- Side wall of a drone's fuselage. It ties floor and deck together as the web of a box beam and lets cooling air in.
- Datum: craft's middle at the floor plate's top; y aft, x outward, z up. The deck's underside is at z = 49.
- Both plates have 3.6 mm holes for M3 at x = 50.8, y = -84, -16, 52 and 76. Screws come from outside the box.
- The front pillar ends at y = -94.4. The rear bracket's nearest corner is at x = 62, y = 108.
- A filter mat of 172 x 22.6 x 3 mm, centred at y = -3 and z = 24.5, lies on the inner face.
- Shear at full thrust: 22 N.
- It goes on after both plates, sliding in sideways, and comes off for service.
- 600 a year; rain and dust.

Screws through both plates need something to bite on, so I bend eight lugs inward from one 1 mm sheet of 5052, which takes the 1 mm inside radius. Each lug is 20 mm wide and has a 4.2 mm hole for a self-clinching M3 nut, 5.2 mm inside the wall. Over the lugs the panel is 48.6 mm high, so it slides in with 0.4 mm to spare.

Air enters by 22 upright slots of 4 x 20 mm, about 1,680 mm² in all, and the mat covers every one. Above and below the slots at least 11.3 mm of sheet carries the shear.

At the tail the wall flares out by 27 degrees toward the rear bracket. For bending, the edges are cut back only at the lugs and in reliefs 2 mm wide beside them; elsewhere they run out to the full 48.6 mm. Cut back all along between the lugs, they would leave 3.2 mm slits at both plates. Those add up to about 650 mm², nearly 40% of the slots' area, and rain and dust would get past the mat. The reliefs and the play at the edges still leave about 125 mm² open at the plates, where a little air passes unfiltered.

The sheet leaves gaps at its ends too: the flare stops 5 mm short of the rear bracket and the post on it, over all 49 mm, and above the front pillar, which is 25 mm high, the front arm's bracket stands 6 mm off. That is about 390 mm² more. So I glue soft foam strips 5 mm thick inside both ends, standing 6 mm past them; the front one ends at the pillar's top. The brackets squeeze them by about 2 mm. They have to be soft, because they bend past the arms' hinges as the panel slides in.

The model, in CadQuery, is of the sheet alone, without nuts, mat or foam strips:

```python
"""Side panel. x runs aft from the craft's middle, y up from mid-height (the brief's z = 24.5), z outward from the wall's inner face (the brief's x = 56)."""

import cadquery as cq

PANEL_T = 1
PILLAR_H = 25
BRACKET_H = 24
WALL_H = PILLAR_H + BRACKET_H
SIDE_PANEL_X, SIDE_PANEL_FROM, SIDE_PANEL_TO = 56.5, -94, 89  # it slides in between the front pillar and the rear bracket
FLARE_ANGLE, FLARE_L, FLARE_R = 27, 15, 2
PANEL_H = WALL_H - 0.4  # over a panel's edges and lugs, so that it slides in between the plates
LUG_W, LUG_L, LUG_R, LUG_X, SIDE_LUGS = 20, 11, 1, 50.8, (-84, -16, 52, 76)  # screwed to both plates, the side panels are the webs of a box beam
CLINCH_HOLE = 4.2
VENT_W, VENT_H, VENT_PITCH, SIDE_VENTS = 4, 20, 7, [(9, -56), (13, 36)]  # cooling inlets: count and middle of each row

LUG_BEND = PANEL_H / 2 - PANEL_T - LUG_R  # where a lug's bend begins
LUG_REACH = SIDE_PANEL_X - PANEL_T / 2 - LUG_X  # from the wall's inner face to the nuts


def side_blank(end):
    """A side panel in the flat; its edges are cut back behind the bend only at the lugs and in a narrow relief beside each."""
    front, middle, *rear = SIDE_LUGS  # the rear two stand so close that they share a cut
    blank = (
        cq.Workplane("XY", origin=((SIDE_PANEL_FROM + end) / 2, 0, 0))
        .rect(end - SIDE_PANEL_FROM, PANEL_H)
        .extrude(PANEL_T)
    )
    for count, row_middle in SIDE_VENTS:
        blank = blank.cut(
            cq.Workplane("XY", origin=(row_middle, 0, 0))
            .rarray(VENT_PITCH, 1, count, 1)
            .slot2D(VENT_H, VENT_W, 90)
            .extrude(PANEL_T)
        )
    for first, last in ((front, front), (middle, middle), rear):
        blank = blank.cut(
            cq.Workplane("XY", origin=((first + last) / 2, 0, 0))
            .rarray(1, 2 * (LUG_BEND - PANEL_T) + LUG_L, 1, 2)
            .rect(last - first + LUG_W + 4 * PANEL_T, LUG_L)
            .extrude(PANEL_T)
            .edges("|Z")
            .fillet(PANEL_T)
        )
    return blank


foot = VENT_H / 2 + PANEL_T  # the lugs' roots keep off the slots
lug = (
    cq.Workplane("YZ")
    .moveTo(foot, 0)
    .lineTo(LUG_BEND, 0)
    .tangentArcPoint((LUG_BEND + LUG_R, -LUG_R), relative=False)
    .lineTo(PANEL_H / 2 - PANEL_T, PANEL_T - LUG_L)
    .lineTo(PANEL_H / 2, PANEL_T - LUG_L)
    .lineTo(PANEL_H / 2, -LUG_R)
    .tangentArcPoint((LUG_BEND, PANEL_T), relative=False)
    .lineTo(foot, PANEL_T)
    .close()
    .extrude(LUG_W / 2, both=True)
    .mirror("XZ", union=True)
    .cut(
        cq.Workplane("XZ", origin=(0, 0, -LUG_REACH))
        .circle(CLINCH_HOLE / 2)
        .extrude(PANEL_H, both=True)
    )
)

flare = (
    cq.Workplane("YZ", origin=(SIDE_PANEL_TO, 0, 0))
    .center(0, PANEL_T / 2)
    .rect(PANEL_H, PANEL_T)
    .revolve(FLARE_ANGLE, (0, PANEL_T / 2 + FLARE_R), (-1, PANEL_T / 2 + FLARE_R))
    .faces(">X")
    .workplane(centerOption="CenterOfMass")
    .rect(PANEL_H, PANEL_T)
    .extrude(FLARE_L)  # flares out toward the rear bracket; foam strips glued inside both ends close the gaps to the brackets
)

panel = side_blank(SIDE_PANEL_TO).union(flare)
for x in SIDE_LUGS:
    panel = panel.union(lug.translate((x, 0, 0)))

result = panel
```
